One base carries the optical line of a laser marker, with the beam 85 mm above its top. All distances count from its front end and centre line. A 9 kg scan head hangs 200 mm ahead of that end, on a front plate with three M6 screws and two dowels; a rear plate closes the other end at 2,030 mm. Two corner brackets with 80 mm legs brace the front plate, on M6 screws into the base's top at 20 and 60 mm, ±68 mm. M6 screws hold the base to a frame at 510, 1,130 and 1,750 mm, ±70 mm. The tube's saddles stand at 855 and 1,635 mm on M5 screws at ±80 mm and M8 jacks at ±66 mm. A lens slide sits on 4 mm dowels at 212 and 267 mm, and an objective at 135 mm. Two ribs, 12 x 50 x 720 mm, are screwed on at ±83 mm, centred at 450 mm. A 2.8 kg supply hangs below at 1,360 mm. A beam combiner and a red diode stand on M5 screws around 430 mm. Two M20 cable glands sit at 1,570 and 1,690 mm, and earth wires take M5 screws, one at 40 mm and two at 1,570 mm. The cover is 180 mm wide inside and takes M4 screws. 40 a year.

The front end aims the scan head, so it must be square to the face the lenses stand on. I saw the base from 6061 flat bar, 180 mm wide, and face its top and both ends in one clamping. The holes follow in a jig.

At 15 mm thick, the M6 threads in the ends keep 4.5 mm of metal above and below, and M5 threads through the bar are three diameters long. The bar alone has a second moment of 50,600 mm⁴, too little for a head on that lever. With the ribs acting as one with it, this rises to about 1.18 million. A plain bar would have to be 43 mm thick to match that, and would weigh 42 kg instead of 17 with the ribs. The ribs only start at 90 mm; ahead of them, the corner brackets stiffen the bar as far as their last screws, at 60 mm. From there to the ribs' first screws, at 105 mm, the bar works alone, and the head's 25 N·m bend it by about 0.3 mrad. Without ribs and brackets it would bend by about 6 mrad up to the frame's first screws.

Dowel holes place the front plate and the lens slide, because these decide the beam's line. The saddles get only threads, since their jack screws set the tube's height. Seven M4 threads along each edge hold the cover.

CAD program (FreeCAD, mm):

```python
"""Optical base.

The solid's origin is the middle of its top. HOUSING_Y, FOCUS_Y and the other named places along the base
count from a point 130 mm ahead of its front end. COVER_SCREWS count from the base's middle, and TIE_YS,
RIB_SCREWS, FOCUS_SCREWS, FOCUS_DOWELS and HV_HOLES from PLATFORM_Y, RIB_Y, FOCUS_Y and HV_Y.
"""

import FreeCAD as App
import Part
from FreeCAD import Vector

RIGHT, REAR, UP = Vector(1, 0, 0), Vector(0, 1, 0), Vector(0, 0, 1)
LEFT, FRONT, DOWN = -RIGHT, -REAR, -UP
BOTH = (-1, 1)


def grid(a, b):
    """The four corners of a rectangle a x b about its middle."""
    return [(i * a / 2, j * b / 2) for i in BOTH for j in BOTH]


CLEAR = {3: 3.4, 4: 4.5, 5: 5.5, 6: 6.6, 8: 9}  # ISO 273 medium
LEAD_IN = 0.5
DOWEL_D = 4
DOWEL_HOLE = 7
EDGE_BREAK = 0.3  # brushed by hand along the two long lower edges, which stay open
CELL = 40
BRACKETS = {80: (38, 6, (20, 60)), 40: (36, 6, (20,)), 30: (28, 4, (15,))}  # by leg: width, flange, holes
PLATE = 10
PLATFORM_L = 1280
PLATFORM_Y = 1260
TIE_YS = [k * (PLATFORM_L - CELL) / 2 for k in (-1, 0, 1)]
BASE_W = 180
BASE_T = 15
HOUSING_FRONT = 120
HOUSING_L = 2050
HOUSING_Y = HOUSING_FRONT + HOUSING_L / 2
BASE_L = HOUSING_L - 2 * PLATE
END_SCREWS = (-42, 0, 42)
HOLD_DOWN_X = 70
BASE_DOWEL_X = 80
COVER_SCREWS = [k * 320 for k in range(-3, 4)]
TUBE_Y = 1375
ANODE_TIP = 52
ANODE_WAY = (RIGHT + DOWN).normalize()
SADDLE_YS = (TUBE_Y - 390, TUBE_Y + 390)
SADDLE_FOOT = 80
JACK_X = 66
RIB_X = 83
RIB_Y = 580
RIB_SCREWS = (-345, -300, -100, 100, 300, 345)
COMBINER_Y = 560
DIODE_X = 58
OPTIC_POST_FOOT = 39
FOCUS_Y = 372
FOCUS_SCREWS = [(x, y - 15) for x, y in grid(46, 52)]
FOCUS_DOWELS = [(0, -30), (0, 25)]
OBJECTIVE_Y = 243
OBJECTIVE_EDGE = 4
BARREL_COLLAR_L = 25
BARREL_SEAT = 15
HOLDER_T = 20
HOLDER_FOOT = 58
HOLDER_Y = OBJECTIVE_Y + OBJECTIVE_EDGE / 2 - BARREL_SEAT + BARREL_COLLAR_L + HOLDER_T / 2
HV_Y = 1490
HV_HOLES = grid(130, 300)
HV_GLAND = (ANODE_WAY.x * ANODE_TIP, 1820)
WIRE_GLAND = (-22, 1700)
BASE_EARTHS = {"supply": (70, 1700), "cover": (-60, 1700), "head": (-60, 170)}
NECK_X = 68


def holes(shape, points, way, d, depth, mouth=0):
    """Flat-ended holes from the points; mouth is a 45 degree lead-in or countersink."""
    shape = shape.cut([Part.makeCylinder(d / 2, depth, Vector(*p), way) for p in points])
    if mouth:
        shape = shape.cut([Part.makeCone(d / 2 + mouth, d / 2, mouth, Vector(*p), way) for p in points])
    return shape


def dowel_holes(shape, points, way):
    return holes(shape, points, way, DOWEL_D, DOWEL_HOLE, LEAD_IN)


COMBINER_PLACE = App.Placement(Vector(0, COMBINER_Y, 0), App.Rotation(UP, 45))
DIODE_PLACE = App.Placement(Vector(DIODE_X, COMBINER_Y, 0), App.Rotation(UP, -90))
HOLD_DOWNS = [(side * HOLD_DOWN_X, PLATFORM_Y + y) for side in BOTH for y in TIE_YS]
BRACE_FEET = [(side * NECK_X, HOUSING_FRONT + PLATE + y) for side in BOTH for y in BRACKETS[80][2]]
SADDLE_FEET = [(side * SADDLE_FOOT, y) for side in BOTH for y in SADDLE_YS]
SADDLE_JACKS = [(side * JACK_X, y) for side in BOTH for y in SADDLE_YS]
HOLDER_FEET = [(side * HOLDER_FOOT, HOLDER_Y) for side in BOTH]
OPTIC_FEET = [tuple(place.multVec(Vector(side * OPTIC_POST_FOOT, 0, 0)))[:2] for place in (COMBINER_PLACE, DIODE_PLACE) for side in BOTH]
FOCUS_FEET = [(x, FOCUS_Y + y) for x, y in FOCUS_SCREWS]
RIB_FEET = [(side * RIB_X, RIB_Y + y) for side in BOTH for y in RIB_SCREWS]
HV_FEET = [(x, HV_Y + y) for x, y in HV_HOLES]

# from the middle of its top
base = Part.makeBox(BASE_W, BASE_L, BASE_T, Vector(-BASE_W / 2, -BASE_L / 2, -BASE_T))
long_lower_edges = [e for e in base.Edges if abs(e.CenterOfMass.y) < 0.01 and e.CenterOfMass.z < -BASE_T + 0.01]
base = base.makeChamfer(EDGE_BREAK, long_lower_edges)
base = dowel_holes(base, [(x, FOCUS_Y + y - HOUSING_Y, 0) for x, y in FOCUS_DOWELS], DOWN)
for d, points in ((CLEAR[6], HOLD_DOWNS), (6, BRACE_FEET), (5, SADDLE_FEET + HOLDER_FEET + OPTIC_FEET + FOCUS_FEET + HV_FEET + RIB_FEET + [*BASE_EARTHS.values()]),
                  (8, SADDLE_JACKS), (20, [HV_GLAND, WIRE_GLAND])):  # M20 x 1.5 glands
    base = holes(base, [(x, y - HOUSING_Y, 0) for x, y in points], DOWN, d, BASE_T)
base = dowel_holes(base, [(side * BASE_DOWEL_X, -BASE_L / 2, -BASE_T / 2) for side in BOTH], REAR)
for side in BOTH:
    base = holes(base, [(x, side * BASE_L / 2, -BASE_T / 2) for x in END_SCREWS], FRONT * side, 6, 14)
    base = holes(base, [(side * BASE_W / 2, y, -BASE_T / 2) for y in COVER_SCREWS], LEFT * side, 4, 9)

result = base
Part.show(result)
```
